Each lifting strip of a pallet vehicle is guided by two vertical posts that move with it through 40 mm; the yearly need is 400. Measure down from the strip's underside in its low position. A beam 30 mm deep, with a 25 mm reamed hole, takes the post's upper end, and an M8 screw comes down through the strip. Two greased bronze bushes of 25 mm bore stand fixed at 37 to 62 mm and at 103 to 128 mm. The rail surface lies at 177 mm. Each post's share of the load is 3.7 kN, lifted 43 mm to one side of the post, so the post must resist a tilting moment of 158 N m while it slides in a dusty hall.

The post works in bending and sliding, not in compression. On 24.8 mm diameter, 158 N m gives 158 000 / 1497 = 106 MPa, comfortable for 42CrMo4. The bushes' centres are 66 mm apart, so each takes 2.4 kN, or 3.8 N/mm² over 25 × 25 mm.

It is turned from 28 mm bar, which leaves 1.5 mm a side over the thickest part to clear the rolled skin and run-out; 1 inch bar would leave only 0.2 mm. The sliding length is ground and hard chromed, because dust in the grease would score bare steel.

The top 30 mm is 25.04 mm in diameter and pressed into the beam. Below it the post is 24.8 mm, which leaves 0.2 mm of play in the bushes. An M8 thread in the top end takes the strip's screw. It ends within the pressed length, so the section that bends most is solid.

The length is 168 mm: 128 mm to the lower bush's bottom edge plus the 40 mm stroke. The raised post therefore still fills both bushes but for its end chamfer, and the lowered one stays 9 mm above the rail surface. Both ends have a 1 mm chamfer for entry.

The part in build123d (millimetres):

```python
"""Strip post."""

from build123d import *

LEAD_IN = 0.5
KEYS = {19: (6, 6, 3.5, 2.8), 20: (6, 6, 3.5, 2.8), 30: (8, 7, 4, 3.3), 40: (12, 8, 5, 3.3)}  # DIN 6885: width, height, shaft and hub depth
POST_D = 25
PRESS = 0.04
POST_PLAY = 0.2
STRIP_POST_L = 168
BEAM_SIZE = (40, 812, 30)
PITCH = {3: 0.5, 4: 0.7, 5: 0.8, 6: 1, 8: 1.25, 10: 1.5, 12: 1.75}
TOP = (Align.CENTER, Align.CENTER, Align.MAX)


def half_section(profile):
    """The section of a turned piece, from (diameter, z) points."""
    with BuildSketch(Plane.XZ) as section:
        Polygon(*[(d / 2, z) for d, z in profile], align=None)
    return section.sketch


def shaft_profile(start, *steps, edge=LEAD_IN):
    """Steps of (diameter, end z) from start, with a lead-in on both ends."""
    points, z = [(0, start), (steps[0][0] - 2 * edge, start)], start + edge
    for d, end in steps:
        points, z = points + [(d, z), (d, end)], end
    return points[:-1] + [(d, z - edge), (d - 2 * edge, z), (0, z)]


def drill_depth(d, depth):
    return depth + 3 * PITCH[d]


def tapped_hole(d, depth):
    """A blind thread, into -z."""
    with BuildPart() as hole:
        Cylinder(d / 2, depth, align=TOP)
        Cylinder((d - PITCH[d]) / 2, drill_depth(d, depth), align=TOP)
    return hole.part


def key_seat(d, z, length):
    """The outline of a closed keyway on the +X side of a shaft, at its floor."""
    w, _, depth, _ = KEYS[d]
    with BuildSketch(Plane((d / 2 - depth, 0, z), x_dir=(0, 0, 1), z_dir=(1, 0, 0))) as seat:
        SlotOverall(length, w)
    return seat.sketch


THREAD_DEPTH = 18
STRIP_POST = (shaft_profile(-STRIP_POST_L, (POST_D - POST_PLAY, -BEAM_SIZE[2]), (POST_D + PRESS, 0), edge=1), [], [0])


def shaft(profile, keyways, tapped):
    with BuildPart() as piece:
        revolve(half_section(profile))
        for d, z, length in keyways:
            extrude(key_seat(d, z, length), d / 2, mode=Mode.SUBTRACT)
        for z in tapped:
            with Locations(Location((0, 0, z), (180 if z == profile[0][1] else 0, 0, 0))):
                add(tapped_hole(8, THREAD_DEPTH), mode=Mode.SUBTRACT)
    return piece.part


result = shaft(*STRIP_POST)
```
